In an egg slicer, the middle of three hinged layers carries a flat steel ring strung with three crossing wires, and presses it down through a standing egg with up to 37 N. Measured from the table under the egg's centre (x along the hinge, y forward), it lies on the base at z = 6 and bears the top frame at z = 14; its ring is 71 mm inside, 85 mm outside and 1 mm thick, with its underside at z = 7.8 and six 3.1 × 2.6 mm radial slots at 39 mm radius, at 22.5°, 112.5°, 157.5°, 202.5°, 247.5° and 337.5° from x. Two rivet heads, 3.5 mm across, stand 1.2 mm above this ring at the same radius, at 148° and 212°. A cradle that reaches 30.6 mm radius stands through the middle, the top frame's own ring hangs in from above to 44 mm radius and z = 10.7 (10.2 at two rivets, at 57° and 237°), and the 3 mm hinge pins lie at y = −67.5, z = 12.5, with room at |x| = 26.2 to 29.5, between the base's lugs and the top frame's knuckles, which reach forward to y = −60 and down to z = 7; 100,000 a year go through 70 °C dishwashers, and a finger must be able to lift this layer or the top one by the front, where the base is recessed 6 mm.

The egg pushes the wires upward, so the ring goes under a floor and is pressed against it. The fastening then only has to hold the ring up: six moulded studs pass through its slots and are staked hot to 5 mm heads.

The floor is 1.5 mm thick, from z = 8.8 to 10.3. It is cut away to eight pads, 8 mm wide, so water reaches both faces of the ring. Above it a well of 45.5 mm radius takes the upper ring with 1.5 mm to spare. The 63.4 mm opening clears the cradle by 1.1 mm.

ABS suits, since the steel ring carries the wires' pull. Injection moulding forms the shell, webs and studs in one piece, with side pins for the 3.15 mm bores in the 3 mm eyes. A recess 3 mm deep at the front bares the top frame's edge for a finger, and leaves this layer's own edge 3 mm proud of the base's recess.

The part in CadQuery (millimetres):

```python
"""Wedge frame. The middle layer: a shell with two hinge eyes, and a well whose open floor bears the ring."""

import cadquery as cq
from math import cos, radians, sin, tan

FRONT_R, SIDE_ANGLE, REAR_Y = 56.5, 15, -74
PLATE_REAR_Y, PLATE_CORNER_R, EDGE_R = -57.5, 1, 0.4   # base and wedge frame end clear of the knuckles
BASE_TOP = 6
WEDGE_TOP = 14
TOP = 21
DRAFT = 1
RIB_DRAFT = 0.6
WALL = 1.5
ROOT_R = 0.6
WEB = 1.2
WEBS = 12
ARM_WEB_L = 21                                         # webs that carry the hinge arms on into the plates
FINGER_R, FINGER_STEP, FINGER_BLEND = 20, 3, 4         # stepped finger recesses at the front
HINGE_Y, HINGE_Z = -67.5, 12.5
LUG_X, LUG_T, SIDE_PLAY = 24.7, 3, 0.15
LUG_FRONT_Y, LUG_R, LUG_LEAN = -62, 4, 2
EYE_X = LUG_X + LUG_T + SIDE_PLAY
BORE_D = 3.15
OPENING_R = 31.7
COVER_INSET = 0.3
WEDGE_RING_Z, WEDGE_RING_W, WEDGE_RING_T = 7.8, 7, 1
LACE_R = 39
WEDGE_STUDS = (22.5, 112.5, 157.5, 202.5, 247.5, 337.5)
STUD_D, STAKE_D, STAKE_H = 2.5, 5, 1                   # heat-staked studs hold the rings
RINSE_GAP = 1                                          # water passes on both sides of each ring
WELL_R, HOOP_W, PADS, PAD_W = 45.5, 2, 8, 8            # the wedge frame's well for the upper ring, and the pads of its open floor
WELL_Z = WEDGE_RING_Z + WEDGE_RING_T + WALL


def polar(r, angle, z=0):
    return (r * cos(radians(angle)), r * sin(radians(angle)), z)


def outline(inset):
    """Round in front, tapering to a straight hinge end."""
    r, y = FRONT_R - inset, PLATE_REAR_Y + inset
    side_x, side_y, _ = polar(r, -SIDE_ANGLE)
    x = side_x - (side_y - y) * tan(radians(SIDE_ANGLE))
    return (
        cq.Sketch()
        .arc((side_x, side_y), (0, r), (-side_x, side_y))
        .segment((-x, y))
        .segment((x, y))
        .close()
        .assemble()
        .reset()
        .vertices("<Y")
        .fillet(PLATE_CORNER_R)
        .reset()
        .push([(0, FRONT_R + FINGER_R - FINGER_STEP)])
        .circle(FINGER_R + inset, mode="s")
        .reset()
        .vertices(">Y")
        .fillet(FINGER_BLEND)
        .reset()
    )


def plate(z0, z1, inset, edge_r):
    """The form of the layer, or of the room inside it."""
    return (
        cq.Workplane("XY", origin=(0, 0, z0))
        .placeSketch(outline(inset))
        .extrude(z1 - z0, taper=DRAFT)
        .faces(">Z")
        .edges()
        .fillet(edge_r)
    )


def turned(*points):
    """A section of (radius, height) points, revolved about the cradle's axis."""
    return cq.Workplane("XZ").polyline(points).close().revolve(360, (0, 0, 0), (0, 1, 0))


def hinge_lug(z0, z1):
    """An upright lug with drafted cheeks, on an arm that runs into its plate."""
    rear = REAR_Y + COVER_INSET
    cheeks = (
        cq.Workplane("XY", origin=(0, 0, z0))
        .rect(LUG_T, 4 * FRONT_R)
        .extrude(TOP + 1 - z0, taper=RIB_DRAFT)
    )
    return (
        cq.Workplane("YZ", origin=(-LUG_T, 0, 0))
        .polyline([
            (PLATE_REAR_Y + 1, z0),
            (rear - (TOP - z0) * tan(radians(LUG_LEAN)), z0),
            (rear, TOP),
            (LUG_FRONT_Y, TOP),
            (LUG_FRONT_Y + 0.3, z1 - 0.5),
            (PLATE_REAR_Y + 1, z1 - 0.5),
        ])
        .close()
        .extrude(2 * LUG_T)
        .edges("|X and >Z")
        .fillet(LUG_R)
        .edges(cq.selectors.NearestToPointSelector((0, LUG_FRONT_Y + 0.3, z1 - 0.5)))
        .fillet(1)
        .intersect(cheeks)
        .edges()
        .filter(lambda e: abs(e.Center().x) > 1 and e.Center().z > z0 + 1 and e.Center().y < PLATE_REAR_Y)
        .fillet(EDGE_R)
    )


def webs(r0, z0, z1, arm_x):
    """Radial webs, and straight ones toward the hinge at this distance from the middle"""
    return (
        cq.Workplane("XY", origin=(0, 0, z0))
        .polarArray(r0 + FRONT_R / 2, 0, 360, WEBS)
        .rect(FRONT_R, WEB)
        .extrude(z1 - z0, taper=-RIB_DRAFT)
        .union(
            cq.Workplane("XY", origin=(0, 0, z0))
            .pushPoints([(-arm_x, PLATE_REAR_Y), (arm_x, PLATE_REAR_Y)])
            .rect(WEB, 2 * ARM_WEB_L)
            .extrude(z1 - z0, taper=-RIB_DRAFT)
        )
    )


def stud(z, root):
    """It passes through a ring whose underside is at z, and is staked below it"""
    return (
        turned(
            (0, z - STAKE_H),
            (STAKE_D / 2, z - STAKE_H),
            (STAKE_D / 2, z),
            (STUD_D / 2 - (root - z) * tan(radians(RIB_DRAFT)), z),
            (STUD_D / 2, root),
            (0, root),
        )
        .faces("<Z")
        .edges()
        .fillet(STAKE_H / 2)
    )


seat = WEDGE_RING_Z + WEDGE_RING_T
hollow = (
    plate(BASE_TOP, WEDGE_TOP - WALL, WALL, ROOT_R)
    .cut(webs(WELL_R, WEDGE_RING_Z, WEDGE_TOP, EYE_X))
    .cut(turned((0, seat), (WELL_R + WALL, seat), (WELL_R + WALL + 0.1, WEDGE_TOP), (0, WEDGE_TOP)))
)

# the ring is rinsed through them
windows = (
    cq.Workplane("XY", origin=(0, 0, seat))
    .circle(LACE_R + WEDGE_RING_W / 2 + RINSE_GAP)
    .circle(OPENING_R + HOOP_W)
    .extrude(WALL)
    .cut(
        cq.Workplane("XY", origin=(0, 0, seat))
        .polarArray(LACE_R, 0, 360, PADS)
        .rect(LACE_R, PAD_W)
        .extrude(WALL)
    )
    .edges("|Z")
    .fillet(HOOP_W)
    .rotate((0, 0, 0), (0, 0, 1), WEDGE_STUDS[0])
)

lug = hinge_lug(BASE_TOP, WEDGE_TOP)
part = (
    plate(BASE_TOP, WEDGE_TOP, 0, EDGE_R)
    .union(lug.translate((-EYE_X, 0, 0)))
    .union(lug.translate((EYE_X, 0, 0)))
    .cut(hollow)
    .cut(turned((0, BASE_TOP), (OPENING_R, BASE_TOP), (OPENING_R, WELL_Z), (WELL_R, WELL_Z), (WELL_R + 0.1, WEDGE_TOP), (0, WEDGE_TOP)))
    .cut(windows)
)

ring_stud = stud(WEDGE_RING_Z, seat)
for angle in WEDGE_STUDS:
    part = part.union(ring_stud.translate(polar(LACE_R, angle)))

# A bore on the hinge axis, through both eyes
hinge_bore = (
    cq.Workplane("YZ", origin=(-EYE_X - LUG_T, 0, 0))
    .moveTo(HINGE_Y, HINGE_Z)
    .circle(BORE_D / 2)
    .extrude(2 * (EYE_X + LUG_T))
)

result = part.cut(hinge_bore)
```
